- Two flexible wings on a needle shield. They are pinched together upward to guide the needle into a vein, then taped flat on the skin.
- Datum: the shield's axis, at the middle of the wings' seat.
- The seat is a 4.5 mm tube with a keel on the side away from the skin, 3.9 wide and reaching 3.15 from the axis. Rings 5.5 across and 1 long bound it; their outer faces lie 3.5 ahead of and behind the middle. The keel steps out with them. The front ring is ramped.
- Fitted from the front; must neither turn nor slide off under about 3 N along the axis.
- Span 30 to 40 mm; each wing folds at least 90° away from the skin.
- Axis no more than 4 mm above the skin.
- The colour tells the needle's gauge, 23G.
- Skin contact, gloved fingers, ethylene oxide. 5 million a year.

Folding and stretching on both want a soft material, so the piece is moulded in blue TPE.

The plate is 1 mm thick and lies against the tube's plain side, 2.25 mm from the axis. With studs 0.25 mm high the axis is 3.5 mm above the skin. The span is 36 mm.

Each wing bends at a groove that leaves 0.6 mm, 5.7 mm from the axis. The groove is on the side away from the skin, so it closes as the wing folds. The wing comes to rest against the collar at 108°. The studded skin face then points outward, under the fingers.

The collar's bore is 0.3 mm smaller than the tube and follows its keel, so it grips and cannot turn. A counterbore at each end takes a ring, which stops it sliding. Both ends are open, so two cores draw straight out. The studs are drafted, and a plain margin is left round them.

CAD program (FreeCAD, mm):

```python
"""Wings.

The origin is the needle's root, on the shield's axis; the middle of the wings' seat lies at X = -13.3.
+X points to the needle's tip and +Z to the skin.
"""

import math
import FreeCAD as App
import Part
from FreeCAD import Vector

BLEND = 0.3  # corner radius of the mouldings
STEM_D = 3.1  # the needle's hub, which slides in the shield: a round stem with one spur
SPUR_W = 2.5
SPUR_H = 0.9
SPUR_R = 0.4
SHIELD_NOSE_D = 4.5
RING_D, RING_L = 5.5, 1  # under the wings' collar
WING_X, SPAN, WAIST, WAIST_SPAN, WING_FLARE, WING_R, WAIST_R = -13.3, 36, 7, 8.5, 18, 2.8, 8
STUD, STUD_H, STUD_DRAFT, STUD_PITCH, STUD_START, STUD_ROWS, STUD_MARGIN = 0.65, 0.25, 20, (1.2, 0.75), 9.7, 10, 1.1
WING_T, COLLAR_R, COLLAR_ROOT, COLLAR_GRIP = 1, 3.5, 3.7, 0.3
HINGE_Y = 5.7
HINGE_T = 0.6
HINGE_W = 2
WING_UNDER = SHIELD_NOSE_D / 2
WING_TOP = WING_UNDER + WING_T


def keyhole(x, d):
    """The section of the shield's tube and keel at x: the hub's stem and spur, grown evenly to the diameter d."""
    grown = (d - STEM_D) / 2
    w = SPUR_W / 2 + grown
    r = SPUR_R + grown
    low = -d / 2 - SPUR_H
    meet = -math.sqrt((d / 2) ** 2 - w ** 2)  # where the spur leaves the stem
    k = r * (1 - math.sqrt(0.5))
    section = [
        Part.Arc(Vector(x, w, meet), Vector(x, 0, d / 2), Vector(x, -w, meet)),
        Part.LineSegment(Vector(x, -w, meet), Vector(x, -w, low + r)),
        Part.Arc(Vector(x, -w, low + r), Vector(x, -w + k, low + k), Vector(x, -w + r, low)),
        Part.LineSegment(Vector(x, -w + r, low), Vector(x, w - r, low)),
        Part.Arc(Vector(x, w - r, low), Vector(x, w - k, low + k), Vector(x, w, low + r)),
        Part.LineSegment(Vector(x, w, low + r), Vector(x, w, meet)),
    ]
    return Part.Face(Part.Wire([curve.toShape() for curve in section]))


def collar_room():
    """The bore of the wings' collar, which the shield's keel keys, and a counterbore at each end for the shield's rings."""
    room = keyhole(WING_X + WAIST / 2, SHIELD_NOSE_D - COLLAR_GRIP).extrude(Vector(-WAIST, 0, 0))
    rings = [keyhole(WING_X + side * WAIST / 2, RING_D).extrude(Vector(-side * RING_L, 0, 0)) for side in (1, -1)]
    return room.fuse(rings)


tip = WAIST / 2 + (SPAN - WAIST_SPAN) / 2 * math.tan(math.radians(WING_FLARE))
flank = [(tip, -SPAN / 2), (WAIST / 2, -WAIST_SPAN / 2), (WAIST / 2, WAIST_SPAN / 2), (tip, SPAN / 2)]

base = STUD / 2
top = base - STUD_H * math.tan(math.radians(STUD_DRAFT))
stud = Part.makeWedge(-base, 0, -base, -top, -top, base, STUD_H, base, top, top)
stud.rotate(Vector(0, 0, 0), Vector(1, 0, 0), 90)
stud.rotate(Vector(0, 0, 0), Vector(0, 0, 1), 45)

corners = [Vector(WING_X + side * x, side * y, WING_UNDER) for side in (1, -1) for x, y in flank]
wings = Part.Face(Part.makePolygon(corners + corners[:1])).extrude(Vector(0, 0, WING_T))
wings = wings.makeFillet(WAIST_R, [e for e in wings.Edges
                                   if e.BoundBox.ZLength > WING_T / 2 and abs(e.CenterOfMass.y) < WAIST_SPAN])
wings = wings.makeFillet(WING_R, [e for e in wings.Edges
                                  if e.BoundBox.ZLength > WING_T / 2 and abs(e.CenterOfMass.y) > WAIST_SPAN])
plan = max(wings.Faces, key=lambda face: face.CenterOfMass.z)
wings = wings.makeFillet(BLEND, plan.Edges)

# Collar, and a hinge groove on each side of it
x = WING_X - WAIST / 2
sides = Part.makePolygon([Vector(x, -COLLAR_R, -SPUR_H), Vector(x, -COLLAR_ROOT, WING_UNDER),
                          Vector(x, COLLAR_ROOT, WING_UNDER), Vector(x, COLLAR_R, -SPUR_H)])
belly = Part.Arc(Vector(x, COLLAR_R, -SPUR_H), Vector(x, 0, -SPUR_H - COLLAR_R), Vector(x, -COLLAR_R, -SPUR_H))
collar = Part.Face(Part.Wire(sides.Edges + [belly.toShape()])).extrude(Vector(WAIST, 0, 0))
wings = wings.fuse(collar).removeSplitter()
wings = wings.cut(collar_room())
groove_h = WING_T - HINGE_T
groove_top = HINGE_W / 2 - groove_h / math.tan(math.radians(65))
for side in (1, -1):
    y = side * HINGE_Y
    groove = Part.makePolygon([Vector(WING_X - WAIST, y + dy, WING_UNDER + dz) for dy, dz in (
        (-HINGE_W / 2, 0), (HINGE_W / 2, 0), (groove_top, groove_h), (-groove_top, groove_h), (-HINGE_W / 2, 0))])
    wings = wings.cut(Part.Face(groove).extrude(Vector(2 * WAIST, 0, 0)))

# Diamond studs in staggered rows, within a plain margin
reach = round(tip / STUD_PITCH[0])
spots = [Vector(WING_X + (k + row % 2 / 2) * STUD_PITCH[0], side * (STUD_START + row * STUD_PITCH[1]), WING_TOP)
         for side in (1, -1) for row in range(STUD_ROWS) for k in range(-reach, reach)]
studs = [stud.translated(spot) for spot in spots
         if plan.isInside(spot, 1e-6, True) and plan.OuterWire.distToShape(Part.Vertex(spot))[0] > STUD_MARGIN]
wings = wings.fuse(studs).removeSplitter()

result = wings
Part.show(result)
```
